Behind the opening of a toy miner's helmet sits a face with two eyes. It needs a green window that shows them and that a child cannot push in or pull out. No glue: it goes in from behind before the helmet is fitted.

Datum: the centre of the helmet's curve, seen from the front. The helmet's skin lies between radii of 37.6 and 39.5 mm. Its opening is symmetrical, with straight walls; the right half runs through these points (sideways, up), in mm: (4.6, −12.4), (7.3, −15.1), (17, −13.8), (24.6, −11.4), (26.9, −8.4), (26.9, 9), (25.6, 13.2), (19, 16.6), (11.3, 18.4), (6.2, 13.5). The corner at (17, −13.8) is rounded to a radius of 30 mm, the one at (19, 16.6) to 20 mm.

Inside, cheek walls stand 27.3 mm to either side. The rim of the face's goggles comes forward to a radius of 37.5 mm and may serve as a backstop. Only fingers load the window. 100,000 a year.

A flange behind the opening stops the window from coming out, and the goggles' rim stops it from going in, so it needs no fastener of its own.

The pane follows the helmet's curve. Its outside is at 38.9 mm, 0.6 mm below the helmet's surface, which guards only its edges: the middle bulges past the opening, and a table can still scratch it. It fills the opening with 0.1 mm of clearance, which narrows to 0.03 mm at the upper outer corners. Over the eyes it is 1.3 mm thick, so its inside lies 0.1 mm in front of the goggles' rim.

The flange is 1.2 mm thick and lies against the helmet's inside. With the draft on its edge it reaches about 0.8 mm past the opening above and below, but only 0.25 mm at the sides, because the cheek walls leave just 0.4 mm there.

Clear polycarbonate withstands a child's thumb, and the tint comes with the resin. Raised rims, 0.5 mm high, trace the goggles on the outside. The piece is moulded from front to back in a polished tool, parted on the inner sphere.

The part in CadQuery (millimetres):

```python
"""Visor."""

import math
import cadquery as cq

DRAFT = 1
LONG_DRAFT = 0.6  # on the flange's edge
HELMET_R = 39.5
VISOR_R = 38.9
VISOR_T = 1.3
HELMET_IN = HELMET_R - 1.9
VISOR_IN = HELMET_IN - 1.2
START, END = 16, 42


def both_sides(*half):
    """An outline that is symmetric about Y, from the corners of its right half:
    (x, y), or (x, y, radius) where the corner is rounded."""
    corners = [*half, *[(-c[0], *c[1:]) for c in reversed(half) if c[0] != 0]]
    points = [c[:2] for c in corners]
    sketch = cq.Sketch().polygon([*points, points[0]])
    for x, y, *radius in corners:
        if radius:
            nearest = cq.selectors.NearestToPointSelector((x, y, 0))
            sketch = sketch.reset().vertices(nearest).fillet(radius[0])
    return sketch.reset()


def prism(half, taper=0):
    """The outline extruded from Z = START to END, narrowing as it goes."""
    plane = cq.Workplane("XY", origin=(0, 0, START))
    return plane.placeSketch(both_sides(*half)).extrude(END - START, taper=taper)


def on_axis(a, b):
    """Where the line through two corners meets the Y axis."""
    return (0, a[1] - a[0] * (b[1] - a[1]) / (b[0] - a[0]))


def notch(a, b, taper):
    """The gap in the middle of an edge, from its inner corner a out past b; it widens towards END."""
    x, y = a[0] + 3 * (b[0] - a[0]), a[1] + 3 * (b[1] - a[1])
    return (
        cq.Workplane("XY", origin=(0, 0, END))
        .polyline([(a[0], a[1]), (x, y), (-x, y), (-a[0], a[1])])
        .close()
        .offset2D((END - START) * math.tan(math.radians(taper)), "intersection")
        .extrude(START - END, taper=taper)
    )


def drafted(half, taper=DRAFT):
    """A drafted prism with a notch at the top and the bottom of its outline."""
    full = [on_axis(half[1], half[2]), *half[2:-2], on_axis(half[-2], half[-3])]
    return (
        prism(full, taper)
        .cut(notch(half[0], half[1], taper))
        .cut(notch(half[-1], half[-2], taper))
    )


def ball(radius):
    """A sphere with its poles on the Y axis."""
    return cq.Workplane("XY").sphere(radius).rotate((0, 0, 0), (1, 0, 0), 90)


def curved(body, inner, outer):
    """The part of a body between two spheres."""
    return body.intersect(ball(outer)).cut(ball(inner))


def visor_outline(grow=0):
    g = grow
    return [
        (4.6 - g / 2, -12.4 - g),
        (7.3 - g / 2, -15.1 - g),
        (17, -13.8 - g, 30),
        (24.6, -11.4 - g),
        (26.9 + min(g, 0.35), -8.4 - g),
        (26.9 + min(g, 0.35), 9 + g),
        (25.6, 13.2 + g),
        (19, 16.6 + g, 20),
        (11.3 - g / 2, 18.4 + g),
        (6.2 - g / 2, 13.5 + g),
    ]


def goggles(grow=0):
    g = grow
    return [
        (3.2 - g / 3, -1 - g, 4),
        (10.4, -6.4 - g, 5 + g),
        (19.2 + g, -5 - g, 5 + g),
        (19.2 + g, 7 + g, 5.5 + g),
    ]


def make_visor():
    """Its flange lies behind the helmet's opening, and the rim of the goggle face keeps it there."""
    pane = curved(prism(visor_outline(-0.1)), VISOR_IN, VISOR_R)
    flange = curved(drafted(visor_outline(1), LONG_DRAFT), VISOR_IN, HELMET_IN)
    hollow = curved(
        drafted([(4.6, -10.6), (8, -13.3), (23.6, -9.9), (25.1, -7.6), (25.1, 8.6), (24.2, 11.8), (12, 16.3), (7, 11.8)]),
        30,
        VISOR_R - VISOR_T,
    )
    rim = curved(prism(goggles(1.3)).cut(prism(goggles())), VISOR_R - 0.6, VISOR_R + 0.5)
    return pane.union(flange).cut(hollow).union(rim)


result = make_visor()
```
